This link swings in the forearm's fork and holds the drive of a robot arm's last axis. Datum: where the J5 axis (x) meets the tool axis; the tool points forward.

- Fork: cheeks 82 mm apart, root 75 mm behind the J5 axis; swing ±120°.
- J5 reducer output: 52 mm across, face at x = 30.5, six M4 on 38, 4 mm m6 dowel at radius 19, pressed into the output.
- Support stub on the other side: flange 66 × 6, seat at x = −33.5, four M3 on 51.5. Its own bearing centres it, so it must be free to shift 0.4 mm each way.
- Tool reducer: seat 61 mm forward, flange 73, spigot 56 × 32.5 deep, eight M3 on 65.
- Its motor, 40 mm square and 54 across its rounded corners, ends 28.5 mm behind the J5 axis. Two 4.5 mm leads leave through the stub.
- Zero marks: a notch on top of the +x end, in line with the forearm's, and one on the −x side of the tool reducer's seat, in line with the tool flange's.
- Loads: 43 N m about J5, and 147 N at the tool face, 83 mm forward.
- 300 a year; dust and splashes.

Two crossing cylinders give the shape: a drum about J5 and a snout about the tool axis. I cast them in A356, with sand cores for the motor room.

The motor's rear corners lie √(28.5² + 20²) = 34.8 mm from the J5 axis. A 42 mm inner radius clears them by 7 mm, and a 5 mm wall makes the drum 47 mm in radius, 28 mm clear of the fork's root. At 79 mm wide, it leaves 1.5 mm beside each cheek.

The reducer output enters 9 mm into a 52 H7 bore and bolts to a 5 mm web. That web's back is faced through the 46 mm opening on the stub's side, which also lets the leads out. The stub's pocket is 66.8 mm across, which gives the 0.4 mm of float.

The output's dowel slips into a slot 4.04 mm wide, 4.64 mm long toward the J5 axis and 4.5 mm deep. In a hole reamed to 4 H7, the m6 dowel could be up to 0.012 mm too thick to slip in, and as the 52 mm bore already centres the output, nothing would take up an error in the dowel's radius. The slot leaves the thickest dowel 0.028 mm across its flanks, and 0.3 mm each way along the radius.

In the snout, the 56 H7 bore is 33.5 mm deep, 1 mm more than the spigot, and the motor passes through it. The wall round it is 8.5 mm, enough for the M3 threads.

The part in FreeCAD (millimetres):

```python
"""Wrist."""

import math
import FreeCAD as App
import Part
from FreeCAD import Vector

TOOL_LENGTH = 83  # wrist centre to the tool face
WALL = 5
STOCK = 3
DRAFT = 1.5
LEAD_IN = 0.5  # chamfer of bores and spigots
DOWEL_PLAY, DOWEL_TRAVEL = 0.04, 0.6  # where a dowel slips in: over its diameter, and along a slot
PITCH = {3: 0.5, 4: 0.7, 5: 0.8, 6: 1, 8: 1.25, 10: 1, 12: 1}  # M10 and M12 are the fine threads of the fittings
CLEAR = {3: 3.4, 4: 4.5, 5: 5.5, 6: 6.6, 8: 9, 10: 11}
MARK_W, MARK_DEPTH, MARK_IN = 2.4, 2, 3  # zero marks: two notches in line across each joint give the motor's turn, and its encoder the rest

WRIST = dict(flange_t=7, out_d=52, out_h=25.5, out_circle=38, out_bolt=4, dowel=4)  # J4 and J5, strain wave 17: the simple unit, 26.5 long, with no input bearing or seal
TOOL = dict(flange_d=73, bolt_circle=65, bolt=3, bolts=8, spigot_d=56, depth=32.5, out_h=8.5)  # J6, strain wave 14: the unit of the full length, 41
OUT_BOLTS = 6
FOREARM_HALF = 49
WRIST_R, WRIST_HALF, WRIST_WALL = 47, 39.5, 5
J5_OUTPUT = FOREARM_HALF + WRIST["flange_t"] - WRIST["out_h"]
STUB_FLANGE_D = 66
STUB_FLANGE_T = 6
STUB_CIRCLE = 51.5
STUB_MOUTH = 46
STUB_FLOAT = 0.4  # each way across the axis: the stub has no pilot in the wrist, its bearing centres it before its screws are tightened
TOOL_PLATE, TOOL_BOSS = 4, 9.5  # the tool flange: 6.5 of its rim stand clear of the screws' heads
J6_SEAT = TOOL_LENGTH - TOOL_BOSS - TOOL_PLATE - TOOL["out_h"]
CENTRE = [(0, 0)]

RIGHT, LEFT, FRONT = Vector(1, 0, 0), Vector(-1, 0, 0), Vector(0, -1, 0)


def polar(r, angle):
    return r * math.cos(math.radians(angle)), r * math.sin(math.radians(angle))


def ring(d, count):
    """Places on a bolt circle; they straddle the x axis."""
    return [polar(d / 2, 180 / count + k * 360 / count) for k in range(count)]


def lean(depth, draft=DRAFT):
    return abs(depth) * math.tan(math.radians(draft))


def parted(r, low, high):
    """A round body along x that is drafted both ways from its parting plane, x = 0."""
    points = [
        Vector(low, 0, 0),
        Vector(low, r - lean(low), 0),
        Vector(0, r, 0),
        Vector(high, r - lean(high), 0),
        Vector(high, 0, 0),
    ]
    face = Part.Face(Part.makePolygon(points + points[:1]))
    return face.revolve(Vector(0, 0, 0), RIGHT, 360)


def neck(r, start, end):
    """A cylinder towards the tool, along -y."""
    body = Part.makeCylinder(r, end - start, Vector(0, 0, start))
    return body.rotated(Vector(0, 0, 0), Vector(1, 0, 0), 90)


def turned(profile):
    """A body of revolution about z, from (diameter, z) points."""
    points = [Vector(d / 2, 0, z) for d, z in profile]
    face = Part.Face(Part.makePolygon(points + points[:1]))
    return face.revolve(Vector(0, 0, 0), Vector(0, 0, 1), 360)


def holes(out, level, spots, kind, d, depth):
    """Like holes in one side, which looks along out. kind: drill, tap, flat (spot face), mill, or bore (H7, with a lead-in)."""
    pilot, deep = d, depth
    if kind == "tap":
        pilot, deep = round(d - PITCH[d] + 0.01, 1), depth + 2 * PITCH[d]
    mouth = [(d + 2 * LEAD_IN, 0), (d, -LEAD_IN)] if kind == "bore" else [(d, 0)]
    step = [(pilot, -depth), (pilot, -deep)] if deep > depth else []
    point = lean(pilot / 2, 20) if kind in ("drill", "tap") else 0
    cutter = turned([(0, 0), *mouth, (d, -depth), *step, (0, -deep - point)])
    turn = App.Rotation(Vector(0, 0, 1), out)
    cutters = []
    for u, v in spots:
        at = Vector(u, level, v) if out == FRONT else Vector(level, u, v)
        cutters.append(cutter.transformed(App.Placement(at, turn).toMatrix()))
    return cutters


def slot(a, b, width, into):
    """A slot with round ends about a and b, as deep as into is long."""
    along = (b - a).normalize()
    tip = along * (width / 2)
    flank = into.cross(along).normalize() * (width / 2)
    wire = Part.Wire([
        Part.LineSegment(a - flank, b - flank).toShape(),
        Part.Arc(b - flank, b + tip, b + flank).toShape(),
        Part.LineSegment(b + flank, a + flank).toShape(),
        Part.Arc(a + flank, a - tip, a - flank).toShape(),
    ])
    return Part.Face(wire).extrude(into)


STUB_SEAT = STUB_FLANGE_T - WRIST_HALF
STUB_SPOTS = ring(STUB_CIRCLE, 4)
MARK_R = WRIST_R - 1
TOOL_R = TOOL["flange_d"] / 2
DOWEL, DOWEL_R = WRIST["dowel"], WRIST["out_circle"] / 2

WRIST_CUTS = [
    slot(Vector(WRIST_HALF, 0, MARK_R - MARK_IN), Vector(WRIST_HALF, 0, MARK_R + MARK_IN), MARK_W, LEFT * MARK_DEPTH),
    # The pilot, the holes for screws, and a slot for the dowel, which is fast in the output
    *holes(RIGHT, WRIST_HALF, CENTRE, "bore", WRIST["out_d"], WRIST_HALF - J5_OUTPUT),
    *holes(RIGHT, J5_OUTPUT, ring(WRIST["out_circle"], OUT_BOLTS), "drill", CLEAR[WRIST["out_bolt"]], WRIST_WALL + STOCK + 1),
    # Drilled, then milled to size
    *holes(RIGHT, J5_OUTPUT, [(DOWEL_R, 0)], "drill", DOWEL - 0.2, DOWEL + 1.5),
    slot(Vector(J5_OUTPUT, DOWEL_R - DOWEL_TRAVEL / 2, 0), Vector(J5_OUTPUT, DOWEL_R + DOWEL_TRAVEL / 2, 0),
         DOWEL + DOWEL_PLAY, LEFT * (DOWEL + 0.5)),
    *holes(LEFT, -WRIST_HALF, CENTRE, "mill", STUB_FLANGE_D + 2 * STUB_FLOAT, STUB_FLANGE_T),
    *holes(LEFT, STUB_SEAT, CENTRE, "flat", STUB_MOUTH, J5_OUTPUT - WRIST_WALL - STUB_SEAT),
    *holes(LEFT, STUB_SEAT, STUB_SPOTS, "tap", 3, 8),
    slot(Vector(-TOOL_R + MARK_IN, -J6_SEAT, 0), Vector(-TOOL_R - MARK_IN, -J6_SEAT, 0), MARK_W, Vector(0, MARK_DEPTH, 0)),
    *holes(FRONT, -J6_SEAT, CENTRE, "bore", TOOL["spigot_d"], TOOL["depth"] + 1),
    *holes(FRONT, -J6_SEAT, ring(TOOL["bolt_circle"], TOOL["bolts"]), "tap", TOOL["bolt"], 7.5),
]


def wrist_skin():
    return parted(WRIST_R, -WRIST_HALF, WRIST_HALF).fuse(neck(TOOL_R, 0, J6_SEAT))


def wrist_core():
    # The room for the J6 motor
    room = parted(WRIST_R - WALL, STUB_SEAT + 6, J5_OUTPUT - WRIST_WALL - 2)
    rims = [e for e in room.Edges if isinstance(e.Curve, Part.Circle) and abs(e.CenterOfMass.x) > 1]
    room = room.makeFillet(3, rims)
    return room.fuse(neck(TOOL["spigot_d"] / 2 - STOCK, 20, J6_SEAT - TOOL["depth"]))


wrist = wrist_skin().cut(wrist_core())
for cut in WRIST_CUTS:
    wrist = wrist.cut(cut)

result = wrist.removeSplitter()
Part.show(result)
```
